- Iron core of a two-pole, 50/60 Hz motor inside a sealed compressor capsule: 5.5 N m rated, 8.8 N m peak.
- Shell round it: steel, ground bore 146 mm. It must hold the core by grip alone, hot and under pressure.
- Rotor on the same axis: 72 mm across, 86 mm long; the air gap must be even and about 0.5 mm.
- Windings: 24 coil sides at 15 degree steps, each with 58 mm² of bare copper in wires up to 1.12 mm, inside 0.25 mm film.
- Discharge gas rises and oil falls between core and shell; give them at least 400 mm².
- Helium, oil and up to 110 °C.
- 150 a year; no tool over £2,000.

A lamination die would break the £2,000 limit, so the sheets are laser cut from 0.5 mm M400-50A, 172 to a core, then stacked to 86 mm and seam welded. Bore and outside are ground in one chucking, which keeps the 0.5 mm gap round the rotor even. The bore is 73 mm.

The outside is 146.1 mm, so a heated shell shrinks on with 0.1 mm of interference. Four flats, 137 mm across, leave about 610 mm² between core and shell for gas and oil. Behind the slots nearest a flat, 13 mm of iron remains for the flux.

Each of the 24 slots widens outward, from a 3.4 mm end radius to 4.7 mm. This leaves teeth of an even 3.9 mm, so no part of a tooth saturates first. A slot has about 134 mm², of which copper fills 43%, a fair figure for coils pulled in by hand. Its 2.4 mm mouth lets the wires through.

CAD program (CadQuery, mm):

```python
"""Motor stator."""

import math
import cadquery as cq

SHRINK = 0.1
SHELL_BORE = 146
STACK = 86
STATOR_BORE = 73
STATOR_FLATS = 137
STATOR_D = SHELL_BORE + SHRINK
SLOTS, SLOT_MOUTH, SLOT_ENDS = 24, 2.4, ((41, 3.4), (51, 4.7))  # each round end: distance from the axis, radius
SLOT_ANGLES = [360 * (k + 0.5) / SLOTS for k in range(SLOTS)]
SLOT_FLARE = math.degrees(math.asin((SLOT_ENDS[1][1] - SLOT_ENDS[0][1]) / (SLOT_ENDS[1][0] - SLOT_ENDS[0][0])))


def slot():
    """The outline of a stator slot along x."""
    (near, small), (far, large) = SLOT_ENDS
    c = math.cos(math.radians(90 + SLOT_FLARE))
    s = math.sin(math.radians(90 + SLOT_FLARE))
    return (
        cq.Workplane("XY")
        .moveTo(near + small * c, small * s)
        .threePointArc((near - small, 0), (near + small * c, -small * s))
        .lineTo(far + large * c, -large * s)
        .threePointArc((far + large, 0), (far + large * c, large * s))
        .close()
    )


stock = 0.0

core = (
    cq.Workplane("XY")
    .circle(STATOR_D / 2 + stock)
    .circle(STATOR_BORE / 2 - stock)
    .extrude(STACK)
    # gas rises and oil falls past the flats
    .intersect(cq.Workplane("XY").rect(STATOR_FLATS, STATOR_FLATS).extrude(STACK))
)

mouth = cq.Workplane("XY").center(STATOR_BORE / 2, 0).rect(2 * SLOT_MOUTH, SLOT_MOUTH).extrude(STACK)
cutter = slot().extrude(STACK).union(mouth).val()
slots = (
    cq.Workplane("XY")
    .polarArray(0, SLOT_ANGLES[0], 360, SLOTS)
    .eachpoint(lambda loc: cutter.moved(loc))
)

result = core.cut(slots)
```
